An ABS air trough in a therapy glove's wrist box needs a permanent, airtight lid.

Datum: the trough's rim, z = 0, with Z up.

- The opening is 57 × 6 mm with 1.5 mm corners; its walls close in by 1° a side going down. The rim measures about 59.9 × 8.9 mm outside.
- Air ports of 2.2 mm enter through the walls, centred at z = -4. They must stay clear.
- Ribs of the box hang down to z = 1.6.
- Air at +105 kPa lifts the lid with 36 N (57 × 6 mm); suction reaches -55 kPa. It cycles with every stroke of the hand.
- The lid must find its own place when an operator sets it.
- It is never opened again. Yearly need: 20,000.

A flat lid would hang on a rim only 1.4 mm wide, with its joint in direct pull. A skirt that reaches into the trough puts most of the joint in shear and centres the lid as well.

The skirt is 2.5 mm deep and ends 0.4 mm above the ports. Its lap on the trough is about 280 mm², so 36 N gives 0.13 MPa. It leaves 0.05 mm a side for solvent cement, tapers by 1° like the trough, and has a 0.25 mm chamfer to lead it in. The lid is ABS too, so the solvent welds both sides.

Inside, the skirt is hollow with 1.3 mm walls, close to the 1.4 mm top plate, so that it cools evenly and stays flat. The plate is 59.8 × 8.8 mm, just inside the trough's rim, and passes 0.2 mm under the ribs.

Nothing is undercut, so an open-and-shut mould makes it.

CAD program (FreeCAD, mm):

```python
"""Distributor lid. Flange and skirt are solvent-cemented all round. The skirt's lap of 280 mm2 bears the 36 N that lift the lid at 0.13 MPa."""

import math

import FreeCAD as App
import Part
from FreeCAD import Vector

DRAFT, ROOT_R = 1, 0.5  # of mouldings; ROOT_R rounds their inside corners
RAIL_L = 60
RAIL_W = 9
RAIL_WALL = 1.5
LID_T = 1.4
LID_SKIRT = 2.5
LID_WALL = 1.3
BOND_LINE = 0.05


def rounded_rectangle(length, width, radius, z):
    x, y = length / 2 - radius, width / 2 - radius
    corners = [(x, y, 0), (-x, y, 90), (-x, -y, 180), (x, -y, 270)]
    arcs = [Part.makeCircle(radius, Vector(cx, cy, z), Vector(0, 0, 1), a, a + 90) for cx, cy, a in corners]
    edges = []
    for i, arc in enumerate(arcs):
        following = arcs[(i + 1) % 4]
        edges += [arc, Part.makeLine(arc.Vertexes[-1].Point, following.Vertexes[0].Point)]
    return Part.Wire(edges)


def drafted_block(length, width, radius, height, draft):
    """Block from z = 0 to height that narrows away from z = 0 if draft is positive."""
    d = abs(height) * math.tan(math.radians(draft))
    start = rounded_rectangle(length, width, radius, 0)
    end = rounded_rectangle(length - 2 * d, width - 2 * d, radius - d, height)
    return Part.makeLoft([start, end], True, True)


inset = RAIL_WALL + BOND_LINE
flange = drafted_block(RAIL_L - 0.2, RAIL_W - 0.2, 2.4, LID_T, DRAFT)
skirt = drafted_block(RAIL_L - 2 * inset, RAIL_W - 2 * inset, 1.5 - BOND_LINE, -LID_SKIRT, DRAFT)
lid = flange.fuse(skirt).removeSplitter()
lid = lid.makeChamfer(0.25, [e for e in lid.Edges if abs(e.CenterOfMass.z + LID_SKIRT) < 0.01])

cavity = drafted_block(RAIL_L - 2 * (inset + LID_WALL), RAIL_W - 2 * (inset + LID_WALL), ROOT_R, -LID_SKIRT, -DRAFT)
lid = lid.cut(cavity)
root = [f for f in lid.Faces if abs(f.CenterOfMass.z) < 0.01 and len(f.Wires) == 1][0]
lid = lid.makeFillet(ROOT_R * 0.8, root.Edges)

result = lid
Part.show(result)
```
